The nose of our robotic mower's floating shell is a separate bumper, 8,000 a year. It meets obstacles first and lets the dock's tongue in.

Datum: the ground under the drive axle's centre; x sideways, y negative toward the nose, z up, in mm. The bumper hangs under six bosses of the shell, with seats at ±105/-521/166, ±180/-503/166 and ±252/-466/120, for 4.2 mm screws from below. It slides on from the front and continues the shell's surface.

The tongue needs an opening 122 wide and 51 high on the centreline, lower edge at z = 113.

Behind the bumper is the chassis rim, at y = -500.6, z = 155 to 167, straight for 80 mm each side of centre but for two screw ears at x = ±45, which stand out to y = -509.5. The shell may be pushed back 10 mm; then the bumper must stop against that rim. A full-speed knock carries 2.4 J. Sun, rain and stones are normal.

Drawn straight forward from its mould, the bumper needs no side slides, and its details follow from that. The six lugs are 2.6 mm thick and have slots open to the rear instead of round holes. The slots form in the direction of draw, and they also let the bumper slide into place from the front.

It is moulded in ASA, which stands sunlight and knocks, with a 3.2 mm wall that can give a little. The dock's opening is 122.8 wide and 51.8 high at y = -539, some 5 to 12 mm behind the bumper's outer face, and outward from there it flares to guide the tongue in. Inward, draft narrows it by 0.7 mm, to 122.1 by 51.1. With just 122 by 51 at y = -539 it would end at 121.3 by 50.3, 0.7 mm less each way than the tongue needs, so it is 0.4 mm larger all round. The walls round it end at y = -524, and stay 4.5 mm clear of the rim's screw ears when the shell is pushed back.

Two upright ribs, 76 mm each side of centre, end 10 mm in front of the chassis rim. They are 2.2 mm thick and 24 mm high, and take the knock endwise, where a thin rib is stiffest. Their roots are rounded by 1 mm. How they bear a full-speed knock is to be tested.

CAD program (FreeCAD, mm):

```python
"""Front bumper."""

import math
import FreeCAD as App
import Part
from FreeCAD import Vector

LINE_BLENDS = (0, 14, None, 12, 13, 6, 0, 13, 6, 6, 0, 0)  # how far each corner is eased; 0 is a free curve
RIBS = [  # blend along the shell, blend of the ledge edge, points
    (0, 8, [(0, -554, 50), (0, -553, 84), (0, -550, 120), (0, -547, 140), (0, -542, 180), (0, -512, 200), (0, -455, 233), (0, -449, 300), (0, -425, 306), (0, -410, 309), (0, -392, 312), (0, -376, 314)]),
    (0, 8, [(60, -554, 50), (60, -553, 84), (60, -550, 120), (60, -547, 140), (58, -541, 180), (55, -511, 200), (50, -455, 233), (32, -449, 299), (29, -425, 305), (25, -409, 309), (16, -390, 312), (0, -372, 315)]),
    (0, 8, [(125, -551, 50), (125, -550, 84), (125, -547, 120), (123, -543, 136), (115, -535, 178), (110, -506, 200), (92, -453, 235), (58, -448, 298), (52, -423, 304), (46, -406, 308), (28, -387, 312), (0, -368, 315)]),
    (11, 8, [(176, -543, 50), (176, -542, 84), (176, -540, 119), (170, -533, 131), (156, -527, 177), (152, -500, 210), (127, -464, 248), (84, -448, 295), (74, -420, 302), (62, -402, 307), (40, -382, 312), (0, -364, 316)]),
    (0, 8, [(204, -536, 50), (204, -535, 84), (203, -533, 122), (189, -524, 132), (174, -520, 177), (166, -492, 211), (146, -457, 249), (118, -428, 278), (102, -407, 292), (86, -393, 300), (54, -372, 313), (0, -360, 316)]),
    (0, 8, [(244, -516, 50), (243, -515, 84), (241, -513, 126), (216, -508, 137), (204, -503, 177), (188, -475, 213), (166, -445, 247), (142, -418, 272), (128, -402, 285), (114, -390, 293), (68, -360, 315), (0, -355, 317)]),
    (0, 8, [(272, -487, 50), (271, -486, 84), (269, -484, 130), (238, -483, 143), (224, -476, 178), (203, -450, 217), (185, -427, 244), (168, -408, 265), (157, -397, 276), (146, -388, 284), (80, -353, 315), (0, -349, 317)]),
    (0, 8, [(287, -450, 50), (286, -450, 84), (283, -449, 134), (251, -448, 149), (233, -440, 180), (211, -420, 221), (200, -405, 243), (190, -394, 257), (182, -387, 267), (171, -383, 273), (88, -344, 316), (0, -342, 318)]),
    (12, 8, [(292, -410, 50), (291, -411, 84), (288, -412, 138), (258, -413, 154), (238, -412, 181), (214, -392, 223), (202, -378, 246), (189, -370, 267), (174, -366, 280), (163, -364, 282), (88, -336, 316), (0, -335, 318)]),
    (4, 10, [(294, -374, 50), (293, -374, 70), (291, -374, 98), (265, -367, 119), (242, -386, 184), (222, -364, 213), (203, -342, 241), (183, -346, 277), (162, -350, 290), (151, -348, 291), (85, -327, 317), (0, -327, 319)]),
    (5, 10, [(295, -356, 50), (294, -356, 70), (292, -356, 91), (266, -350, 111), (238, -374, 184), (220, -355, 206), (198, -330, 244), (180, -333, 283), (153, -340, 297), (141, -338, 297), (81, -321, 318), (0, -322, 319)]),
    (0, 10, [(296, -322, 50), (295, -322, 71), (293, -322, 96), (266, -320, 115), (239, -330, 188), (221, -322, 209), (188, -308, 256), (177, -312, 291), (136, -321, 309), (124, -320, 307), (68, -305, 319), (0, -305, 320)]),
    (0, 10, [(297, -280, 50), (296, -280, 72), (294, -280, 101), (266, -280, 119), (240, -280, 193), (220, -280, 214), (181, -275, 265), (174, -278, 297), (114, -288, 318), (103, -287, 314), (55, -278, 321), (0, -278, 321)]),
    (0, 11, [(298, -240, 50), (297, -240, 74), (295, -240, 106), (265, -244, 123), (243, -243, 198), (218, -240, 219), (177, -238, 269), (171, -240, 300), (107, -242, 322), (96, -242, 318), (50, -242, 322), (0, -242, 322)]),
    (14, 16, [(299, -200, 50), (298, -202, 75), (296, -205, 110), (264, -213, 127), (246, -205, 203), (216, -203, 223), (175, -203, 270), (168, -203, 301), (105, -203, 323), (94, -203, 319), (50, -203, 323), (0, -203, 323)]),
    (0, 28, [(299, -156, 50), (298, -152, 78), (292, -178, 152), (260, -185, 172), (251, -170, 209), (213, -166, 228), (173, -166, 271), (163, -166, 302), (104, -166, 324), (93, -166, 320), (50, -166, 324), (0, -166, 324)]),
    (0, 28, [(298, -126, 50), (297, -124, 94), (288, -146, 194), (257, -157, 206), (245, -149, 219), (206, -138, 237), (171, -136, 274), (157, -135, 302), (103, -135, 324), (92, -135, 320), (50, -135, 324), (0, -135, 324)]),
    (0, 28, [(296, -95, 50), (293, -92, 147), (282, -116, 229), (249, -118, 238), (231, -117, 246), (188, -112, 268), (167, -108, 285), (152, -105, 303), (102, -105, 324), (91, -105, 320), (50, -105, 324), (0, -105, 324)]),
    (16, 26, [(294, -58, 50), (289, -50, 200), (276, -85, 259), (242, -88, 268), (216, -89, 274), (175, -87, 282), (162, -82, 292), (145, -78, 306), (101, -75, 323), (90, -75, 320), (49, -75, 324), (0, -75, 324)]),
    (0, 22, [(291, -15, 50), (286, -12, 218), (270, -28, 268), (234, -30, 276), (205, -30, 280), (160, -30, 285), (146, -30, 296), (130, -32, 310), (98, -32, 321), (87, -32, 319), (48, -32, 323), (0, -32, 323)]),
    (0, 20, [(288, 50, 50), (283, 50, 232), (265, 50, 274), (228, 50, 280), (195, 50, 283), (146, 50, 286), (133, 50, 297), (118, 50, 309), (92, 45, 316), (81, 45, 315), (45, 45, 318), (0, 45, 318)]),
    (0, 20, [(274, 114, 50), (279, 112, 238), (260, 110, 275), (222, 108, 280), (188, 105, 283), (136, 105, 285), (125, 105, 295), (110, 103, 305), (88, 98, 311), (77, 96, 311), (42, 90, 314), (0, 85, 314)]),
    (0, 18, [(250, 158, 50), (263, 155, 232), (247, 146, 271), (212, 144, 277), (182, 145, 280), (132, 152, 283), (122, 152, 293), (107, 148, 302), (85, 136, 307), (74, 130, 308), (40, 110, 311), (0, 95, 313)]),
    (0, 16, [(218, 190, 50), (231, 192, 212), (214, 173, 262), (190, 169, 271), (168, 170, 275), (124, 179, 279), (114, 177, 291), (100, 171, 299), (79, 154, 304), (69, 146, 305), (36, 120, 310), (0, 101, 312)]),
    (0, 14, [(165, 210, 50), (168, 210, 200), (160, 195, 249), (148, 191, 261), (134, 189, 268), (101, 189, 277), (93, 185, 290), (81, 179, 298), (62, 162, 304), (54, 153, 305), (28, 127, 309), (0, 106, 312)]),
    (0, 14, [(80, 217, 50), (80, 213, 196), (76, 202, 246), (70, 198, 259), (64, 196, 267), (52, 193, 277), (48, 189, 290), (42, 183, 298), (33, 166, 304), (28, 157, 305), (15, 131, 309), (0, 110, 311)]),
    (0, 14, [(0, 217, 50), (0, 213, 196), (0, 202, 246), (0, 198, 259), (0, 196, 267), (0, 193, 277), (0, 189, 290), (0, 184, 298), (0, 167, 304), (0, 158, 305), (0, 133, 309), (0, 114, 311)]),
]
SHELL_WALL = 3.2
SEAM_GAP = 0.8
BUMPER_CUT = [(-600, 48.6, 0), (-452, 50.9, 0), (-480, 131, 3), (-484, 146, 20), (-503, 175, 14), (-600, 184, 0)]
PORT = [(61.4, 112.6, 10), (61.4, 164.4, 10)]  # the dock's tongue enters here; 0.4 larger all round than it needs, to make up for draft
PORT_Y, PORT_DEPTH = -539, 15
GROOVE_PITCH, GROOVE_DEPTH, BAND_Z = 87, 0.9, 90
BUMPER_SCREWS = [(105, -521, 166), (180, -503, 166), (252, -466, 120)]
LUG_T = 2.6
PORT_COVE = (25, -540, 169)
FRONT_GATE = Vector(0, -554.05, 52.6)
PLAN = [(96, -492, 30), (196, -378, 40), (196, 146, 30)]
RIM_Z = 164
LIP = 8.6
LIGHT_COVE = 1.2
RIB_COVE = 1
BUMP = 10
BUMP_STOP_X = 76

XY = App.Placement()
XZ = App.Placement(Vector(0, 0, 0), App.Rotation(Vector(1, 0, 0), 90))  # x, z; normal -y
YZ = App.Placement(Vector(0, 0, 0), App.Rotation(Vector(1, 1, 1), 120))  # y, z; normal +x


def both(half):
    """A whole outline from its left half."""
    return [*half, *((-x, *rest) for x, *rest in reversed(half) if x)]


def oblong(w, h, r, x=0, y=0):
    return [(x + a * w / 2, y + b * h / 2, r) for a, b in ((1, -1), (1, 1), (-1, 1), (-1, -1))]


def outline(corners, grow=0):
    """A wire from corners (u, v, radius) that run counter-clockwise, grown all round."""
    points, stops = [Vector(c[0], c[1], 0) for c in corners], []
    for a, p, b, (_, _, r) in zip(points[-1:] + points, points, points[1:] + points[:1], corners):
        come, go = (p - a).normalize(), (b - p).normalize()
        turn = math.atan2(come.cross(go).z, come.dot(go))
        out = Vector(come.y + go.y, -come.x - go.x, 0).normalize()
        p = p + out * (grow / math.cos(turn / 2))
        r = r and max(r + math.copysign(1, turn) * grow, 0.3)
        reach, rise = r * abs(math.tan(turn / 2)), r * (1 / math.cos(turn / 2) - 1)
        stops.append((p - come * reach, p - out * math.copysign(rise, turn), p + go * reach) if r else (p,))
    edges = []
    for stop, following in zip(stops, stops[1:] + stops[:1]):
        if len(stop) > 1:
            edges.append(Part.Arc(*stop).toShape())
        edges.append(Part.LineSegment(stop[-1], following[0]).toShape())
    return Part.Wire(edges)


def section(corners, on, z, grow=0):
    """An outline set at a height over a plane."""
    place = on * App.Placement(Vector(0, 0, z), App.Rotation())
    return outline(corners, grow).transformed(place.toMatrix())


def stack(corners, levels, on=XY):
    """An outline lofted through levels (height, growth)."""
    return Part.makeLoft([section(corners, on, z, grow) for z, grow in levels], True, True)


def block(corners, z0, z1, draft=0, grow=0, on=XY):
    """An outline drawn from z0 to z1; it narrows on its way by the draft."""
    return stack(corners, [(z0, grow), (z1, grow - abs(z1 - z0) * math.tan(math.radians(draft)))], on)


def edges_where(shape, where):
    """The edges of a solid, chosen by the place of their middles."""
    return [edge for edge in shape.Edges if edge.Length > 0.01 and where(*edge.CenterOfMass)]


def edges_near(shape, *places):
    """The edge whose middle lies nearest each place; a fillet runs on from it to the edges that continue it."""
    return [min(shape.Edges, key=lambda edge: (edge.CenterOfMass - Vector(*place)).Length) for place in places]


def eased(points, blends, guide=None):
    """The control polygon of a curve that runs straight between the points and rounds each corner over its blend, measured on the guide."""
    guide, out = guide or points, []
    for k, (p, blend) in enumerate(zip(points, blends)):
        if blend:
            before, after = (p + (points[n] - p) * min(blend / (guide[n] - guide[k]).Length, 1 / 3) for n in (k - 1, k + 1))
            out += [before, p, after]
        else:
            out.append(p)
    return out


def flipped(p):
    return Vector(-p.x, p.y, p.z)


def along(line, steps):
    """Points on the cubic B-spline of a line that runs round the shell and meets its mirror image at both ends."""
    c = [flipped(line[1]), *line, flipped(line[-2]), flipped(line[-3])]
    spots = [(k // steps, k % steps / steps) for k in range((len(line) - 1) * steps + 1)]
    return [(c[i] * (1 - t) ** 3 + c[i + 1] * (3 * t**3 - 6 * t * t + 4) + c[i + 2] * (3 * (t + t * t - t**3) + 1) + c[i + 3] * t**3) * (1 / 6) for i, t in spots]


def faired(polygon):
    """The cubic B-spline of a control polygon."""
    spans = len(polygon) - 3
    curve = Part.BSplineCurve()
    curve.buildFromPolesMultsKnots(polygon, [4] + [1] * (spans - 1) + [4], [float(k) for k in range(spans + 1)], False, 3)
    return curve.toShape()


def rib_net():
    """Control points of the left half's sections, each with the way into the shell."""
    ribs = [eased([Vector(*p) for p in points], [edge if b is None else b for b in LINE_BLENDS]) for _, edge, points in RIBS]
    shoulder = [Vector(*points[4]) for *_, points in RIBS]
    net = list(zip(*(along(eased(line, [rib[0] for rib in RIBS], shoulder), 2) for line in zip(*ribs))))
    wide = [[flipped(p) for p in net[1]], *net, [flipped(p) for p in net[-2]]]

    def inward(before, rib, after, k):
        if k == len(rib) - 1:
            return Vector(0, 0, -1)
        way = (rib[k + 1] - rib[max(k - 1, 0)]).cross(after[k] - before[k])
        return Vector(way.x, way.y, way.z if k else 0).normalize()

    return [[(p, inward(before, rib, after, k)) for k, p in enumerate(rib)] for before, rib, after in zip(wide, wide[1:], wide[2:])]


def skin(depth):
    """The body, lofted this far under the outer face. Deeper bodies reach lower, so that they open the hem."""
    ribs = [[p + way * depth - Vector(0, 0, 0 if k else depth) for k, (p, way) in enumerate(rib)] for rib in rib_net()]
    left = Part.makeLoft([Part.Wire([faired(rib)]) for rib in ribs], False, False, False, 8).Faces[0]
    right = left.mirror(Vector(0, 0, 0), Vector(1, 0, 0))
    hem = [max(face.Edges, key=lambda e: abs(e.CenterOfMass.x)) for face in (left, right)]
    body = Part.makeCompound([left, right, Part.Face(Part.Wire(hem))])
    body.sewShape()
    return Part.Solid(body.Shells[0])


def across(corners, grow=0):
    """A side outline drawn through the body."""
    return block(corners, -320, 320, grow=grow, on=YZ)


def gate_pad(gate):
    pad = Part.makeCone(2, 2 + 1.2 * math.tan(math.radians(10)), 1.2)
    pad.Placement = App.Placement(gate, App.Rotation(Vector(1, 0, 0), -90))
    return pad


def lugs(places):
    """Forked lugs of a bumper, which reach along y under the shell's bosses."""
    out = []
    for x, y, z in places:
        root = App.Placement(Vector(x, y, z), XZ.Rotation)
        ends = [section(oblong(16 + at / 30, LUG_T + at / 50, 0, 0, -LUG_T / 2), root, at) for at in (-7, 60)]
        slot = block([(x + 2.1, y - 2.4, 2), (x + 2.1, y + 2.4, 2), (x - 2.1, y + 2.4, 2), (x - 2.1, y - 2.4, 2)], z - 6, z + 1)
        mouth = block(oblong(4.6, 12, 0, x, y + 6), z - 6, z + 1)
        out.append(Part.makeLoft(ends, True, True).cut(mouth).cut(slot))
    return out


mouth = App.Placement(Vector(0, PORT_Y, 0), XZ.Rotation)
band = [(252, 40, 0), (217, BAND_Z, 8)]
groove = Part.Face(section(both([(252, 20, 0), *band]), mouth, -45, 0.6)).cut(Part.Face(section(both([(252, 10, 0), *band]), mouth, -45, -0.6)))
marks = [groove.extrude(Vector(0, -70, 0))]
marks += [block(oblong(3.6, 28, 1.7, k * GROOVE_PITCH, 70), -20, 30, on=mouth) for k in range(-2, 3)]

port_wall = stack(both(PORT), [(-PORT_DEPTH, 2.4), (-2, 3), (20, 19)], mouth).common(across(oblong(200, 200, 0, -500, 74)))
stops = [block(oblong(2.2, 24, 0, x, RIM_Z - 6), BUMP + LIP - PLAN[0][1] + 0.05, 560, -0.5, on=XZ) for x in (BUMP_STOP_X, -BUMP_STOP_X)]
room = skin(SHELL_WALL).cut(port_wall)
room = room.cut(lugs(both(BUMPER_SCREWS)))
room = room.cut(stops)

bumper = skin(0).common(across(BUMPER_CUT, -SEAM_GAP / 2))
bumper = bumper.cut(stack(both(PORT), [(-PORT_DEPTH - 2, -0.4), (0, 0), (20, 14)], mouth))
groove_floor = skin(GROOVE_DEPTH)
bumper = bumper.cut([mark.cut(groove_floor) for mark in marks])
bumper = bumper.cut(room)

bumper = bumper.makeFillet(LIGHT_COVE, edges_near(bumper, PORT_COVE))
# roots of the stop ribs, on both flanks
bumper = bumper.makeFillet(RIB_COVE, edges_where(bumper, lambda x, y, z: abs(abs(x) - BUMP_STOP_X) < 2 and y < -530 and RIM_Z - 18 < z < RIM_Z - 3))
# roots of the lugs, above and below; the seam trims the outer lugs behind y = -480
bumper = bumper.makeFillet(RIB_COVE, edges_where(bumper, lambda x, y, z: any(abs(abs(x) - u) < 1 and y < min(v - 8, -480) and abs(z - w + LUG_T / 2) < 2 for u, v, w in BUMPER_SCREWS)))
bumper = bumper.fuse(gate_pad(FRONT_GATE)).removeSplitter()

result = bumper
Part.show(result)
```
